Eight of these per machine, 1200 a year, carry the inner rails of two arc screens. Each stands plumb on a steel base that slopes by 16.9°, falling or rising across the part's thickness, and is welded to it. Datum: the base's surface under the part's middle plane. The screen's rail, a tube 40 mm high, runs from 52 to 92 mm above that point. It has two M8 threaded inserts at 72 mm, 44 mm apart, whose heads stand 1.5 mm off the rail; the part bears on them and is screwed there. On the side away from the rail, the base's own bolt heads begin 10 mm from the middle plane. The base is 80 mm wide along the rail. When someone leans on a screen's outer end, the nearest part takes up to 1.7 kN at the inserts, square to the rail.

With one straight leg and two holes, this is a length of flat bar: 80 × 10 mm S235, sawn and drilled. The slope needs no extra piece, as the lower end is simply sawn at 16.9° across the thickness, and the bar then stands plumb.

It is 92 mm high at its middle, level with the rail's top. Two 9 mm holes, 44 mm apart and 72 mm up, take the M8 screws with 0.5 mm of play each way.

The push of 1.7 kN bends it most at the weld: 1700 × 72 / 1333 mm³ = 92 MPa, against 235. A 5 mm bar would see 367 MPa there and yield. At 10 mm thick the bar still leaves about 5 mm to the base's bolt heads for the weld. The 80 mm width matches the base.

The model, in FreeCAD:

```python
"""Bracket upright."""

import math

import FreeCAD as App
import Part
from FreeCAD import Vector

BOTH = (-1, 1)
CLEAR = {3: 3.4, 4: 4.5, 5: 5.5, 6: 6.6, 8: 9, 10: 11, 12: 13.5, 16: 17.5}  # ISO 273, medium

LOW_STATION, HIGH_STATION, STATION_RADIUS = 950, 1310, 620
AXIS_HEIGHT = (LOW_STATION + HIGH_STATION) / 2
SLOPE = math.degrees(math.asin((HIGH_STATION - AXIS_HEIGHT) / STATION_RADIUS))
BEAM = 200
SCREEN_X = -54
SCREEN_Y = 142
FRAME_W = 40
FRAME_T = 30
BRACKET_W = 80
BRACKET_PITCH = 44
BRACKET_T = 8
UPRIGHT_T = 10
RIVET_HEAD = 1.5
UPRIGHT_X = SCREEN_X - (FRAME_T + UPRIGHT_T) / 2 - RIVET_HEAD
UPRIGHT_Y = (BEAM / 2 + BRACKET_T + UPRIGHT_X * math.sin(math.radians(SLOPE))) / math.cos(math.radians(SLOPE))
UPRIGHT_L = SCREEN_Y + FRAME_W - UPRIGHT_Y

# it stands plumb on the sloping beam
x, y = UPRIGHT_T / 2, -BRACKET_W / 2
rise = x * math.tan(math.radians(SLOPE))
profile = Part.makePolygon([
    Vector(-x, y, -rise),
    Vector(x, y, rise),
    Vector(x, y, UPRIGHT_L),
    Vector(-x, y, UPRIGHT_L),
    Vector(-x, y, -rise),
])
upright = Part.Face(profile).extrude(Vector(0, BRACKET_W, 0))

for side in BOTH:
    spot = Vector(-UPRIGHT_T / 2, side * BRACKET_PITCH / 2, UPRIGHT_L - FRAME_W / 2)
    upright = upright.cut(Part.makeCylinder(CLEAR[8] / 2, UPRIGHT_T, spot, Vector(1, 0, 0)))

result = upright
Part.show(result)
```
